A multi-turn encoder reads the angle of a small magnet on a wheel that a motor's pinion drives. Heights are from the face of the plate that the wheel runs on.

- Pinion: 20 teeth, module 0.8, 20°, in brass; teeth from 0.5 to 4 mm up. The wheel makes 20 turns for 19 of the pinion.
- Pivot: 4 mm hole through the 6 mm aluminium plate, 15.6 mm from the pinion's axis; 4 mm free behind the plate.
- Magnet: 5 mm across, 2 mm thick, top at 12 mm. It may never turn in the wheel.
- A steel shield lies round the magnet from 10 to 12 mm, with a 10 mm hole; the sensor board is at 15 mm.
- About 2,200 rpm, no load, no greasing, up to 80 °C. 400 a year.

The ratio and centres give 19 teeth on a 15.2 mm pitch circle. There is no load to speak of, so the wheel is acetal, which runs dry on brass and aluminium. At 400 a year I turn and hob it and make no mould. The hub is 9 mm across, below the 13.2 mm root circle, so the hob runs out freely. It also clears the shield by 0.5 mm.

Wheel and pivot are one piece. The 3.9 mm journal runs in the 4 mm hole and ends 2.2 mm behind the plate, with a groove for a 3.2 mm clip. A 7 mm collar keeps the teeth off the plate. The teeth are thinned by 0.1 mm, so that they don't bind when warm.

A magnet that slips gives a false angle. Its pocket is therefore 4.9 mm, 0.1 mm tight, and a rim 0.4 mm high is staked hot over the magnet's edge. The program draws the rim as staked. It is turned 0.6 mm high, with the pocket's 4.9 mm bore, so that the magnet can go in; the hot punch then presses it down to 0.4 mm and in to 4.2 mm.

The part in build123d (millimetres):

```python
"""Encoder gear 19."""

import math
from build123d import *

def polar(radius, angle):
    return radius * math.cos(math.radians(angle)), radius * math.sin(math.radians(angle))


LEAD_IN = 0.5  # chamfer on seats and spigots
MODULE = 0.8
BACKLASH = 0.1
ENCODER_T = 6
GEAR_FLOAT, GEAR_FROM, GEAR_TO, GEAR_TOP = 0.15, 0.5, 4, 12
PIVOT_D, JOURNAL_D, JOURNAL_L, THRUST_D, CUP_D = 4, 3.9, 8.2, 7, 9
CLIP_D, CLIP_GROOVE, CLIP_T = 3.2, 0.7, 0.6  # DIN 6799
CLIP_Z = -ENCODER_T - GEAR_FLOAT - CLIP_T
MAGNET_D = 5
MAGNET_H = 2
MAGNET_PRESSED = MAGNET_D - 0.1  # a gear's pocket is tight, also when warm, so that its magnet keeps its angle
RIM_D, RIM_BORE, RIM_H = 6.2, 4.2, 0.4  # a gear's rim, staked hot over its magnet
DOWN = (Align.CENTER, Align.CENTER, Align.MAX)
Z = (0, 0, 1)


def profile(points):
    """The sketch of a turned profile, ready to revolve about z."""
    with BuildSketch(Plane.XZ) as sketch:
        Polygon(*[(d / 2, z) for d, z in points], align=None)
    return sketch.sketch


def groove(d, z0, z1, outside):
    return profile([(d, z0), (outside, z0), (outside, z1), (d, z1)])


def toothed(teeth):
    """The sketch of an involute wheel of 20 degrees with a tooth on +x, on the lower face of the encoder's gears."""
    pitch = MODULE * teeth / 2
    base, root, tip = pitch * math.cos(math.radians(20)), pitch - 1.25 * MODULE, pitch + MODULE

    def roll(r):
        angle = math.acos(min(base / r, 1))
        return math.tan(angle) - angle

    def point(r, k, side):
        return polar(r, 360 * k / teeth + side * math.degrees((math.pi * MODULE / 2 - BACKLASH) / (2 * pitch) + roll(pitch) - roll(r)))

    with BuildSketch(Plane.XY.offset(GEAR_FROM)) as sketch:
        with BuildLine():
            for k in range(teeth):
                for side in (-1, 1):
                    Line(point(root, k, side), point(base, k, side))
                    ThreePointArc(point(base, k, side), point(pitch, k, side), point(tip, k, side))
                ThreePointArc(point(tip, k, -1), point(tip, k, 0), point(tip, k, 1))
                ThreePointArc(point(root, k, 1), point(root, k + 0.5, 0), point(root, k + 1, -1))
        make_face()
    return sketch.sketch


def hole(d, depth, lead_in=0):
    Cylinder(d / 2, depth, align=DOWN, mode=Mode.SUBTRACT)
    if lead_in:
        Cone(d / 2, d / 2 + lead_in, lead_in, align=DOWN, mode=Mode.SUBTRACT)


teeth = 19
rim_bore = RIM_BORE
rim_h = RIM_H

with BuildPart() as gear:
    revolve(profile([(0, -JOURNAL_L), (JOURNAL_D - 2 * LEAD_IN, -JOURNAL_L), (JOURNAL_D, LEAD_IN - JOURNAL_L), (JOURNAL_D, GEAR_FLOAT),
                     (THRUST_D, GEAR_FLOAT), (THRUST_D, GEAR_FROM), (0, GEAR_FROM)]), Axis.Z)
    revolve(groove(CLIP_D, CLIP_Z, CLIP_Z + CLIP_GROOVE, PIVOT_D), Axis.Z, mode=Mode.SUBTRACT)
    extrude(toothed(teeth), GEAR_TO - GEAR_FROM, dir=Z)
    with Locations((0, 0, GEAR_TOP)):
        Cylinder(CUP_D / 2, GEAR_TOP - GEAR_TO, align=DOWN)
        hole(MAGNET_PRESSED, MAGNET_H)
    revolve(groove(rim_bore, GEAR_TOP, GEAR_TOP + rim_h, RIM_D), Axis.Z)

result = gear.part
```
